At a robot's elbow, this hollow part turns the way from a joint below to a forearm at its side, and wires pass through it. The datum is where the two axes cross at right angles. A Ø98.9 spigot, 10.6 mm long, seats 58.6 mm below; another seats 61 mm to the side. Each has eight M4 radial threads, evenly spaced, 5.3 mm from its seat, and two Ø5 dowels that stand 3 mm proud, each midway between two threads. One dowel points away from the forearm on the lower spigot, and up on the side one; the other lies 135° clockwise from it, seen from the spigot's side. A cover ring, Ø107 inside, goes round each joint. On top a Ø120 cap presses a foam gasket, 3 mm wide, onto a plane 36 mm up that rises 20° toward the forearm; its three M3 standoffs stand 15.5 mm up, 45 mm from the axis, evenly spaced with one opposite the forearm. The joint's drive gives 150 N m at its peak; its brake, dropped while the arm moves, slips at 200 N m. It must keep out dust and splashes. 1,000 a year.

A hollow tee with two round sockets and a slanted mouth would waste most of a billet. At 1,000 a year a permanent mould pays, so it is gravity die cast in A356, round a sand core because the hollow widens behind both sockets, and machined only at the seats.

The barrel is Ø120 with a 4 mm wall, the side branch Ø116 with 5 mm; a 3 mm blend joins them. A Ø50 window between the two lets the wires through.

Each socket is a collar, Ø99 inside and 3.9 mm thick, which fits under the cover ring. Eight flats seat the screws' heads. Two slots, 5.02 mm wide and open at the end, let the dowels slide in. These carry the torque, which is highest when the brake slips: 200 N m / (2 × 49.5 mm) = 2.0 kN each. The slots' sides are flat, so each dowel, less its chamfer, touches the casting along a line 2.5 mm long and will bed in; how far is to be tested.

Three lugs, 11 mm thick, grow from the wall and are tapped M3 for the standoffs.

The part in build123d (millimetres):

```python
"""Elbow piece."""

import math
from dataclasses import dataclass
from functools import cache
from typing import NamedTuple
from build123d import *

LEAD_IN = 0.5
BEARING_PRESS = 0.0004  # of the diameter, for outer rings in aluminium


class Bearing(NamedTuple):
    code: int
    bore: float
    outer: float
    width: float

    @property
    def seat(self):
        return round(self.outer * (1 - BEARING_PRESS) / 2, 3)


B6803 = Bearing(6803, 17, 26, 5)
B6805 = Bearing(6805, 25, 37, 7)
B6806 = Bearing(6806, 30, 42, 7)


class Coupling(NamedTuple):
    """A spigot in a collar, clocked by two dowels and held by a ring of radial screws under a slide ring and a band"""
    width: float
    spigot: float  # radius
    flat: float  # axis to the screw seats
    count: int
    screw: tuple
    band: tuple  # start, width
    dowel: tuple  # diameter, length, how far it stands out of the spigot
    dowel_angles: tuple  # between the gear's screws, and not opposite each other, so that it goes together one way only


class Gear(NamedTuple):
    """Hat-type strain wave unit with its crossed roller bearing; radii and lengths"""
    size: int
    outer: float
    outer_bolts: float
    race: float
    spline: float
    spline_bolts: float
    length: float
    spline_width: float
    brim: float
    thread: int
    outer_screw: float
    spline_screw: float
    spline_count: int
    outer_count: int = 12


class Motor(NamedTuple):
    """Frameless motor; diameters and lengths"""
    outer: float
    stack: float
    overhang: float
    inner: float
    bore: float
    rim: float
    slots: int
    lead: float
    torque: float


class Disc(NamedTuple):
    """Disc spring of a brake's slip clutch, pressed by two thirds of its cone, where its force still rises steeply"""
    outer: float
    bore: float
    thickness: float
    free: float
    pressed: float


class Shaft(NamedTuple):
    """Hollow motor shaft, its bearings, the brake's circlip and the cable tube"""
    bore: float
    front: Bearing
    middle: Bearing
    groove: float
    clip: float
    tube: Bearing


RIM_SLANT = 20  # the cap's seat rises toward the side port
CAST_WALL = 5
DOWEL_PLAY = 0.02
ADAPTER_LIP = 2
SINK = 4
SINK_HUB = 6
PAD = 0.5
BOARD = 1.6
WIRE_BRACKET = (1, 7)
SHIM, CLIP_ROOM, TRACK_RING, READ_GAP, READER = 1.5, 2.5, 3, 0.5, (5, 6, 2)  # brake and encoder stack
ENCODER_HUB = 5
STAR = 2


@dataclass(frozen=True, eq=False)
class Module:
    """One size of joint. Its origin is where the side port (+x) meets the axis; the output looks down, the cap up."""
    name: str
    radius: float
    port: float  # radius of the side port
    front: float  # origin to the housing's front
    root: float  # origin to the port's collar
    blend: float
    rim: float  # origin to the middle of the cap's seat
    rim_wall: float
    sink_screws: tuple  # angles
    board_dowels: tuple  # angles
    crown: tuple  # the cap's top: height, tilt, how far it is drawn in, edge radius
    posts: tuple  # the cap's three standoffs: first angle, radius, length
    seal: float
    seal_seat: float  # radius
    coupling: Coupling
    gear: Gear
    motor: Motor
    shaft: Shaft
    disc: Disc
    track: float  # radius at which the encoders are read
    window: tuple  # cable way into the port: y, z, diameter
    notch: tuple  # cable way past the board: angle, radius, bore of its grommet
    spots: dict  # what stands on the board: angle, radius

    def __post_init__(self):
        """The stack along the axis, from the output face to the board."""
        at = self.__dict__
        at["z_face"] = -self.front - self.coupling.width
        at["z_spline"] = -self.front + self.seal + 1
        at["z_adapter"] = self.z_spline + self.gear.length
        at["z_shoulder"] = self.z_adapter + self.gear.thread
        at["z_hub"] = self.z_shoulder - ADAPTER_LIP
        at["z_middle"] = self.z_hub - self.shaft.middle.width
        at["z_stator"] = self.z_shoulder + 1 + self.motor.overhang
        at["z_stop"] = self.z_stator + self.motor.stack
        at["z_star"] = self.z_stop + self.motor.overhang + 1
        at["z_disc"] = self.z_star - SHIM - self.disc.free + self.disc.pressed
        at["z_clip"] = self.z_star + STAR + SHIM
        at["z_track"] = self.z_clip + CLIP_ROOM
        at["z_sink"] = self.z_track + TRACK_RING + 1 + SINK_HUB - SINK
        at["z_board"] = self.z_sink + SINK + PAD
        at["z_top"] = self.z_board + BOARD
        at["z_cap"] = self.z_top + WIRE_BRACKET[0] + self.posts[2]
        at["z_shaft"] = self.z_spline - self.shaft.front.width
        at["z_tube"] = self.z_shaft - 5
        at["z_end"] = self.z_top + READER[2] + READ_GAP + ENCODER_HUB


MEDIUM = Module(
    "Medium", radius=60, port=58, front=58.6, root=61, blend=3, rim=36, rim_wall=5, sink_screws=(105, 255, 335), board_dowels=(165, 355),
    crown=(64, 9, 4, 9), posts=(60, 45, 15), seal=5, seal_seat=55.5,
    coupling=Coupling(10.6, 49.5, 53, 8, (4, 10), (2.3, 6), (5, 10, 3), (45, 180)),
    gear=Gear(25, 55, 51, 44, 42.5, 38.5, 34, 10, 3.5, 4, 35, 25, 16),
    motor=Motor(85, 18, 5.5, 63, 51, 2.2, 18, 2.9, 1.9),
    shaft=Shaft(19.5, B6805, B6806, 23.9, 1.2, B6803),
    disc=Disc(50, 25.4, 1.2, 2.2, 0.65),  # 690 N: slips at 200 N m of the joint; the drive gives 150, and the gear bears 284 in a crash
    track=20, window=(24, 24, 22), notch=(27, 46, 5.2),
    spots={"port": (349, 33), "tube": (75, 32), "solenoid": (120, 32), "brake": (153, 41), "motor": (280, 32), "leads": (317, 37.5), "reader": (180, 20)})
ELBOW_WINDOW, ELBOW_POSTS = (-20, 50), 35  # z and diameter; length of its standoffs
ELBOW_LUGS = MEDIUM.z_cap - ELBOW_POSTS
UP = (Align.CENTER, Align.CENTER, Align.MIN)
PITCH = {3: 0.5, 4: 0.7, 5: 0.8, 6: 1, 8: 1.25}


def polar(angle, radius, z=0):
    return (radius * math.cos(math.radians(angle)), radius * math.sin(math.radians(angle)), z)


def around(count, start=0):
    return [start + k * 360 / count for k in range(count)]


def slope(angle):
    return math.tan(math.radians(angle))


def section(points, plane=Plane.XZ):
    """A closed outline; a third number at a corner is its radius."""
    with BuildSketch(plane) as sketch:
        with BuildLine():
            Polyline(*[p[:2] for p in points], close=True)
        make_face()
        for p in points:
            if len(p) > 2:
                fillet(sketch.vertices().sort_by_distance((p[0], p[1], 0))[0], p[2])
    return sketch.sketch


def broken(points):
    """A half section (radius, z); a third number at a corner is its chamfer."""
    out = []
    for before, p, after in zip(points[-1:] + points, points, points[1:] + points[:1]):
        for q in (before, after) if len(p) > 2 else ():
            share = p[2] / math.dist(p[:2], q[:2])
            out.append((p[0] + (q[0] - p[0]) * share, p[1] + (q[1] - p[1]) * share))
        if len(p) == 2:
            out.append(p)
    return out


class Drilling(NamedTuple):
    at: tuple
    along: tuple
    d: float
    depth: float  # of the full diameter
    thread: float = 0
    thread_depth: float = 0
    pitch: float = 0
    reamed: bool = False


def tapped(at, along, thread, depth, pitch=None):
    pitch = pitch or PITCH[thread]
    return Drilling(at, along, round(thread - pitch + 0.001, 1), depth + 2 * pitch, thread, depth, pitch)


def drill(holes, flat=False):
    """Cuts the holes in the part that is being built; flat: they are reamed to the depth of the drill's point."""
    tools = []
    for hole in holes:
        points = [(0, 0), (hole.thread / 2, 0), (hole.thread / 2, hole.thread_depth), (hole.d / 2, hole.thread_depth)] if hole.thread else [(0, 0), (hole.d / 2, 0)]
        outline = section([*points, (hole.d / 2, hole.depth + 0.3 * hole.d * flat), (0, hole.depth + 0.3 * hole.d)])
        tools.append(Plane(hole.at, z_dir=hole.along).location * Solid.revolve(outline.face(), 360, Axis.Z))
    add(tools, mode=Mode.SUBTRACT)


def slanted(z, angle):
    """A plane through the axis at z that rises toward +x."""
    return Plane((0, 0, z), x_dir=(1, 0, slope(angle)), z_dir=(-slope(angle), 0, 1))


def collar_radius(j):
    return j.coupling.flat + 0.4


def collar_section(j, z=0):
    c = j.coupling
    return broken([(c.spigot, z), (collar_radius(j), z), (collar_radius(j), z + c.width - 0.7), (c.spigot, z + c.width - 0.7, LEAD_IN)])


def ring_angles(j):
    return around(j.coupling.count, 180 / j.coupling.count)


def collar_holes(j, place):
    c = j.coupling
    clear = {3: 3.2, 4: 4.3, 6: 6.4}[c.screw[0]]
    return [Drilling(tuple((place * Pos(polar(a, c.flat, c.width / 2))).position), tuple((Rot(*place.orientation) * Pos(polar(a, -1))).position), clear, c.flat - c.spigot + 0.5) for a in ring_angles(j)]


def dowel_slot(j):
    """Its width, and the height of its floor."""
    c = j.coupling
    return c.dowel[0] + DOWEL_PLAY, (c.width - c.dowel[0]) / 2 - 0.5


@cache
def collar(j):
    slot, floor = dowel_slot(j)
    with BuildPart() as part:
        revolve(section(collar_section(j)))
        with PolarLocations(j.coupling.flat, j.coupling.count, ring_angles(j)[0]):  # seats of the screw heads
            Box(2, 30, j.coupling.width, align=(Align.MIN, Align.CENTER, Align.MIN), mode=Mode.SUBTRACT)
        with Locations(*[Rot(0, 0, a) * Pos(j.coupling.flat, 0, floor) for a in j.coupling.dowel_angles]):
            Box(12, slot, j.coupling.width, align=UP, mode=Mode.SUBTRACT)
    return part.part


def port_place(j):
    return Pos(j.root, 0, 0) * Rot(0, 90, 0)


@cache
def tee(j):
    """Barrel and side port with their blend, longer than they end up."""
    with BuildPart() as part:
        Cylinder(j.radius, 3 * j.radius, rotation=(0, 0, 180))
        Cylinder(j.port, 1.6 * j.radius, rotation=(0, 90, 0), align=UP)
        fillet([e for e in part.edges() if e.geom_type == GeomType.BSPLINE], j.blend)
    return part.part


@cache
def skin(j):
    with BuildPart() as part:
        add(tee(j))
        split(bisect_by=slanted(j.rim, RIM_SLANT), keep=Keep.BOTTOM)
        split(bisect_by=Plane.XY.offset(-j.front), keep=Keep.TOP)
        split(bisect_by=Plane.YZ.offset(j.root), keep=Keep.BOTTOM)
        add(port_place(j) * collar(j))
    return part.part


def port_throat(j):
    return j.coupling.spigot - 2


@cache
def port_room(j):
    """The cored hollow between the port and the barrel"""
    wide = j.port - CAST_WALL
    floor = round(math.sqrt(j.radius ** 2 - (wide - 6) ** 2))
    with BuildPart() as part:
        revolve(section([(floor, 0), (floor, wide), (j.root - 8, wide), (j.root - 4, port_throat(j)), (j.root + 40, port_throat(j)), (j.root + 40, 0)], Plane.XY), Axis.X)
        Cylinder(j.radius - 0.5, 3 * j.radius, rotation=(0, 0, 180), mode=Mode.SUBTRACT)
    return part.part


def cap_posts(j, z=0):
    return [polar(a, j.posts[1], z) for a in around(3, j.posts[0])]


ELBOW_COLLAR = Pos(0, 0, -MEDIUM.front) * Rot(180, 0, 0)


@cache
def elbow_room():
    """The cored hollow of the angle piece, with three lugs for the cap's standoffs"""
    j, inner = MEDIUM, MEDIUM.radius - 4
    with BuildPart() as part:
        revolve(section([(0, -j.front - 40), (port_throat(j), -j.front - 40), (port_throat(j), 4 - j.front), (inner, 8 - j.front), (inner, 2 * j.radius), (0, 2 * j.radius)], Plane.YZ))
        with BuildSketch(Plane.XY.offset(ELBOW_LUGS)):
            with PolarLocations(j.posts[1] + 8, 3, j.posts[0]):
                SlotCenterToCenter(16, 9)
        extrude(amount=-11, mode=Mode.SUBTRACT)
        with Locations((0, 0, ELBOW_WINDOW[0])):
            Cylinder(ELBOW_WINDOW[1] / 2, j.root, rotation=(0, 90, 0), align=UP)
    return part.part


def elbow_holes():
    j = MEDIUM
    return [tapped(at, (0, 0, -1), 3, 7) for at in cap_posts(j, ELBOW_LUGS)] + collar_holes(j, port_place(j)) + collar_holes(j, ELBOW_COLLAR)


with BuildPart() as part:
    add(skin(MEDIUM))
    add(ELBOW_COLLAR * collar(MEDIUM))
    add(port_room(MEDIUM), mode=Mode.SUBTRACT)
    add(elbow_room(), mode=Mode.SUBTRACT)
    drill(elbow_holes())

result = part.part
```
